Between a robot arm's elbow and its first wrist runs a hollow link, 200 a year. Both neighbours end in the same collar, 54 mm in bore, 61 mm outside and 8 mm deep, and the bottoms of the two collars lie 132.25 mm apart on one axis. Neither bottom is a floor: the hole runs on at least as wide for 1 mm more, so the link seats on the collars' rims. Six M3 countersunk screws enter each collar radially, 60° apart, in line with those of the other collar and 4.3 mm from its bottom, and a rubber band that brings the collar to 63.6 mm covers their heads. The link carries the elbow's peak of 28 N m in bending, lets a loose bundle of four wires through, and has a 5 mm cable tied to its outside; it is handled and wiped down.

Strength is easily had here. A 54 mm tube with a 44 mm bore sees 28 N m / 8,600 mm³, about 3 MPa. The screws decide the wall: they thread straight into the link, and 5 mm gives an M3 × 8 nine turns in aluminium.

I turn it from thick 6061-T6 tube, 132.25 mm long. Each end is a spigot 53.96 mm across and 8 mm long, which slips into its collar and centres the link, while the screws hold it against bending, pull and twist. A chamfer leads it in.

Behind each spigot a shoulder seats on the collar's rim. It rises to 63.6 mm, flush with the rubber band, and holds the band's edge. From there the outside sweeps down to a 54 mm waist, which saves weight and gives the cable ties a plain cylinder. The bore runs straight through, with no step to catch the wires. The loose wires rub at its two mouths, where a sharp edge would chafe them, so each mouth has a 1 mm radius. The screw holes break through into the bore, and are deburred there once they are tapped. Both ends are alike, so the link can't be fitted the wrong way round. It is anodised, with the fits masked.

The part in CadQuery (millimetres):

```python
"""Forearm tube."""

import cadquery as cq

LEAD = 0.4  # lead-in chamfer
SLIP = 0.04  # play of a spigot, off the shaft
FOREARM = 213.25


class JointSize:
    """The sizes of a joint that the link meets; port runs from the joint's centre to its collar's bottom."""

    def __init__(j, d, port, collar, spigot, radial, radials):
        j.port, j.collar, j.spigot = port, collar, spigot
        j.radial, j.radials = radial, radials  # the coupling's screws and their number
        j.port_d = d - 0.4
        j.screw_z = collar / 2 + 0.3


SMALL = JointSize(d=64, port=38, collar=8, spigot=54, radial=(3, 8), radials=6)
FORE_D = 54
ELBOW_R = 43
FORE_BORE = 44
MOUTH_R = 1  # rounds the bore's mouths, where the loose wires rub
FORE_L = FOREARM - ELBOW_R - SMALL.port


def flare(j, waist):
    """A tube's end, from the spigot to the waist."""
    spigot, drop = (j.spigot - SLIP) / 2, (j.port_d - waist) / 2
    return [
        (spigot - LEAD, 0),
        (spigot, LEAD),
        (spigot, j.collar),
        (j.port_d / 2, j.collar),
        (j.port_d / 2, j.collar + 3),
        (waist / 2, j.collar + 3 + 1.1 * drop),
    ]


def rings(part, z):
    """The round edges at height z from either end."""
    return part.edges("%CIRCLE").filter(
        lambda e: min(abs(e.Center().z - z), abs(e.Center().z - (FORE_L - z))) < 1e-3
    )


near = flare(SMALL, FORE_D)
far = [(r, FORE_L - z) for r, z in near[::-1]]
tube = (
    cq.Workplane("XZ")
    .polyline([(FORE_BORE / 2, 0), *near, *far, (FORE_BORE / 2, FORE_L)])
    .close()
    .revolve(360, (0, 0, 0), (0, 1, 0))
)
tube = rings(tube, near[-1][1]).fillet(8)
tube = rings(tube, near[-2][1]).fillet(3)
tube = tube.edges(cq.selectors.RadiusNthSelector(0)).fillet(MOUTH_R)

# the screw holes are tapped, then deburred inside the bore
drill = (
    cq.Workplane("YZ")
    .pushPoints([(0, SMALL.screw_z), (0, FORE_L - SMALL.screw_z)])
    .circle(SMALL.radial[0] / 2)
    .extrude(SMALL.spigot / 2, both=True)
)
for k in range(SMALL.radials // 2):  # each pass drills two opposite holes
    tube = tube.cut(drill.rotate((0, 0, 0), (0, 0, 1), 360 * (k + 0.5) / SMALL.radials))

result = tube
```
